A robot servo motor drives its reducer through this pinion, which has 14 straight teeth of module 1.5, 20° pressure angle and +0.5 profile shift, at full depth over the first 10 mm from its tip. The motor shaft's end face, 30 mm across, lies 80 mm behind the tip and has a 22 mm ground socket, 27 mm deep, with a 1.1 mm chamfer at its mouth and an M6 thread in its floor; the passage round the pinion is 32 mm wide. Peak torque is 12 Nm, or 1,200 N at the teeth, in gear oil; the shop can't finish flanks after hardening, and it makes 4,000 a year.

Teeth this small need a hard skin on a tough core, so the pinion is 16MnCr5, turned, hobbed and case hardened. Root stress at peak is about 1,143 N / (10 × 1.5 mm) × 4.2 for tooth form and root notch, or 320 MPa. Since the flanks stay as hobbed, the plug and shank are ground true to them afterwards.

The tips are topped to 25.2 mm. This leaves a land of 0.64 mm, which doesn't harden through. Behind the full teeth the gaps rise on a 55 mm circle and end 23 mm from the tip, so no sharp step weakens the neck. The shank is 27 mm and clears the passage by 2.5 mm a side.

The plug is 22.025 mm for a press fit and 24 mm long, so the shoulder seats before the plug reaches the floor. A relief with 1.2 mm radius eases its root. The M6 screw's head seats 28 mm deep, behind the full teeth.

The model, in CadQuery:

```python
"""Pinion."""

import math
import cadquery as cq

LEAD = 0.5  # lead-in chamfer
CLEAR = {3: 3.4, 4: 4.5, 5: 5.5, 6: 6.6, 8: 9}
TIP_X, STEP_X, NOSE_X = -100, -55, -20
MODULE, TEETH, SHIFT, PRESSURE_ANGLE, BACKLASH = 1.5, 14, 0.5, 20, 0.1
TOPPING = 0.1  # of the module: it leaves the tips 0.64 wide, so that they don't harden through
TIP_D = MODULE * (TEETH + 2 + 2 * SHIFT - 2 * TOPPING)
ROOT_D = MODULE * (TEETH - 2.5 + 2 * SHIFT)
TEETH_L, TIP_CHAMFER = 10, 1  # at full depth; the peak tooth force bends a root with about 320 MPa
HOB_D, HOB_SWEEP = 55, 35  # behind the full teeth each gap rises on the hob's own circle, and ends in the neck 23 from the tip
SHANK_D = 27
SOCKET_D = 22
SOCKET_FIT = 0.025
PLUG_L = 24
PLUG_RELIEF_R, PLUG_RELIEF_DEPTH, PLUG_RELIEF_L, PLUG_RELIEF_ANGLE = 1.2, 0.2, 2.5, 15  # DIN 509 E
HEAD_BORE = 10.5
HEAD_DEPTH = 28
PINION_SCREW = 6


def polar(r, angle):
    return r * math.cos(math.radians(angle)), r * math.sin(math.radians(angle))


def slope(angle):
    return math.tan(math.radians(angle))


def tooth_gap(module, teeth, shift, backlash):
    """The space between two involute teeth, lying along X."""
    alpha, pitch = math.radians(PRESSURE_ANGLE), module * teeth / 2
    base, root, top = pitch * math.cos(alpha), pitch + module * (shift - 1.25), pitch + module * (shift + 1.3)
    half_tooth = (module * (math.pi / 2 + 2 * shift * math.tan(alpha)) - backlash) / (2 * pitch) + math.tan(alpha) - alpha

    def flank(r):
        roll = math.acos(min(base / r, 1))
        return polar(r, math.degrees(math.pi / teeth - half_tooth + math.tan(roll) - roll))

    side = [flank(base + (top - base) * (k / 5) ** 1.5) for k in range(6)]
    foot_y = side[0][1] - 0.2 * module
    foot = (math.sqrt(root ** 2 - foot_y ** 2), foot_y)

    def half(sign):
        points = [cq.Vector(x, sign * y, 0) for x, y in side]
        end = cq.Vector(foot[0], sign * foot[1], 0)
        return points, end, [cq.Edge.makeSpline(points), cq.Edge.makeTangentArc(points[0], points[0] * -1, end)]

    left, left_foot, left_edges = half(1)
    right, right_foot, right_edges = half(-1)
    return cq.Wire.assembleEdges([
        *left_edges,
        cq.Edge.makeLine(left_foot, right_foot),
        *reversed(right_edges),
        cq.Edge.makeLine(right[-1], left[-1]),
    ])


PINION_L, STEP_L, PLUG_D = NOSE_X - TIP_X, STEP_X - TIP_X, SOCKET_D + SOCKET_FIT
PINION_OUTSIDE = [(TIP_D / 2 - TIP_CHAMFER, 0), (TIP_D / 2, TIP_CHAMFER), (TIP_D / 2, STEP_L - (SHANK_D - TIP_D) / 2), (SHANK_D / 2, STEP_L), (SHANK_D / 2, PINION_L)]
RELIEF_D = PLUG_D - 2 * PLUG_RELIEF_DEPTH
PLUG_RELIEF = [(RELIEF_D / 2, PINION_L + PLUG_RELIEF_L - PLUG_RELIEF_DEPTH / slope(PLUG_RELIEF_ANGLE)), (PLUG_D / 2, PINION_L + PLUG_RELIEF_L)]
PLUG_END = [(PLUG_D / 2, PINION_L + PLUG_L - 2 * LEAD), (SOCKET_D / 2 - LEAD, PINION_L + PLUG_L)]

hole = CLEAR[PINION_SCREW] / 2
section = tooth_gap(MODULE, TEETH, SHIFT, BACKLASH)
hob_x = (ROOT_D + HOB_D) / 2
runout = (
    cq.Workplane("XY", origin=(0, 0, TEETH_L))
    .add(section.translate(cq.Vector(0, 0, TEETH_L)))
    .toPending()
    .revolve(HOB_SWEEP, (hob_x, 0), (hob_x, 1))
)
gap = cq.Workplane("XY").add(section).toPending().extrude(TEETH_L).union(runout)

pinion = (
    cq.Workplane("XZ")
    .polyline([(HEAD_BORE / 2, 0), *PINION_OUTSIDE])
    .lineTo(RELIEF_D / 2 + PLUG_RELIEF_R, PINION_L)
    .tangentArcPoint((RELIEF_D / 2, PINION_L + PLUG_RELIEF_R), relative=False)
    .polyline(
        [*PLUG_RELIEF, *PLUG_END, (hole, PINION_L + PLUG_L), (hole, HEAD_DEPTH), (HEAD_BORE / 2, HEAD_DEPTH)],
        includeCurrent=True,
    )
    .close()
    .revolve(360, (0, 0), (0, 1))
)
for k in range(TEETH):
    pinion = pinion.cut(gap.rotate((0, 0, 0), (0, 0, 1), (k + 0.5) * 360 / TEETH))

result = pinion
```
